Under a drone run two parallel 10 mm rails at 60 mm centres, and two of these brackets, one behind the other, hang the battery tray from them. Measured from the point midway between the rail axes, the tray's top face lies 28.5 mm below, with 2.4 mm screw holes 14 mm to each side; each rail passes through a rubber grommet made for a 13 mm hole in a 6 mm panel. The more heavily loaded bracket carries 10 N downward in a 3 g landing, and the yearly need is 400.

Four hundred a year don't pay for a mould, so the bracket is sintered from PA12 powder. It is a flat frame 6 mm thick, as the grommets require.

Each 13 mm eye has a 21 mm outside diameter, which leaves a 4 mm ring round the rubber. From the eyes two legs, 11 mm wide, slope inward to the tray's screws, and a bar 4 mm high joins their feet. The load therefore runs almost straight from screw to rail: 5 N a side is very little for legs of this section, even with the 3.4 mm slot in each.

The feet are cut flat at 28.5 mm. Each has a 1.8 mm pilot hole, 7 mm deep, for a 2.2 mm thread-forming screw. That leaves about 2 mm of nylon on both sides of the hole, so no insert or nut is needed.

The model, in CadQuery:

```python
"""Battery bracket. The rails run along z; the tray lies at -y."""

import math

import cadquery as cq

DRAFT = 1
RAIL_X = 30
HANGER_D = 21
HANGER_T = 6
HANGER_BORE = 13
PILOT_22 = 1.8
PILOT_DEPTH = 7
BRACKET_H = 28.5
BRACKET_FOOT_X = 14
BRACKET_LEG_W = 11
BRACKET_BAR = 4


def pilots(places, y):
    """Holes for 2.2 mm thread-forming screws in a face at height y, toward the origin."""
    return (
        cq.Workplane("XZ", origin=(0, y, 0))
        .pushPoints([(x, 0) for x in places])
        .circle(PILOT_22 / 2)
        .extrude(math.copysign(PILOT_DEPTH, y))
    )


def drafted(ring, web, openings):
    """A flat body HANGER_T thick, its outer edge tapered both ways from the middle, with straight openings. Sintering doesn't need the taper."""
    half = ring.extrude(HANGER_T / 2, taper=DRAFT).union(web.extrude(HANGER_T / 2, taper=DRAFT))
    return half.mirror("XY", union=True).cut(openings)


eye, foot = cq.Vector(RAIL_X, 0), cq.Vector(BRACKET_FOOT_X - 1, -BRACKET_H)
leg = foot - eye
along = leg.normalized()
leg_plane = cq.Plane(eye, leg, (0, 0, 1))


def rim(angle):
    """The point on the eye's rim at an angle from the leg's axis."""
    p = leg_plane.toWorldCoords(
        (HANGER_D / 2 * math.cos(math.radians(angle)), HANGER_D / 2 * math.sin(math.radians(angle)))
    )
    return p.x, p.y


def down_leg(point, y):
    """The point at height y on the line from a point along the leg."""
    return point[0] + along.x * (y - point[1]) / along.y, y


# one leg with its half of the bar; the web ends inside the eye's ring and past the middle of the bar
neck = math.degrees(math.asin(BRACKET_LEG_W / HANGER_D))
web_end = 60
bar_top, bar_bottom = BRACKET_BAR - BRACKET_H, -BRACKET_H - 3
ring = cq.Workplane(leg_plane).circle(HANGER_D / 2)
web = (
    cq.Workplane("XY")
    .moveTo(-BRACKET_BAR, bar_bottom)
    .lineTo(*down_leg(rim(neck), bar_bottom))
    .lineTo(*rim(neck))
    .threePointArc(rim((neck + web_end) / 2), rim(web_end))
    .lineTo(*rim(-web_end))
    .threePointArc(rim(-(neck + web_end) / 2), rim(-neck))
    .lineTo(*down_leg(rim(-neck), bar_top))
    .lineTo(-BRACKET_BAR, bar_top)
    .close()
)

# the eye's ring closes the tip of the slot in the leg
at_eye = cq.Workplane("XY", origin=eye.toTuple())
openings = (
    cq.Workplane(leg_plane)
    .center(0.52 * leg.Length, 0)
    .slot2D(2 * (0.52 - 0.36) * leg.Length + 3.4, 3.4)
    .extrude(HANGER_T, both=True)
    .cut(at_eye.circle(HANGER_D / 2).extrude(2 * HANGER_T, both=True))
    .union(at_eye.circle(HANGER_BORE / 2).extrude(HANGER_T, both=True))
)

body = drafted(ring, web, openings).mirror("YZ", union=True)
below = (
    cq.Workplane("XZ", origin=(0, -BRACKET_H, 0))
    .rect(4 * RAIL_X, 2 * HANGER_T)
    .extrude(BRACKET_LEG_W)
)
bracket = body.cut(below).cut(pilots((-BRACKET_FOOT_X, BRACKET_FOOT_X), -BRACKET_H))

result = bracket
```
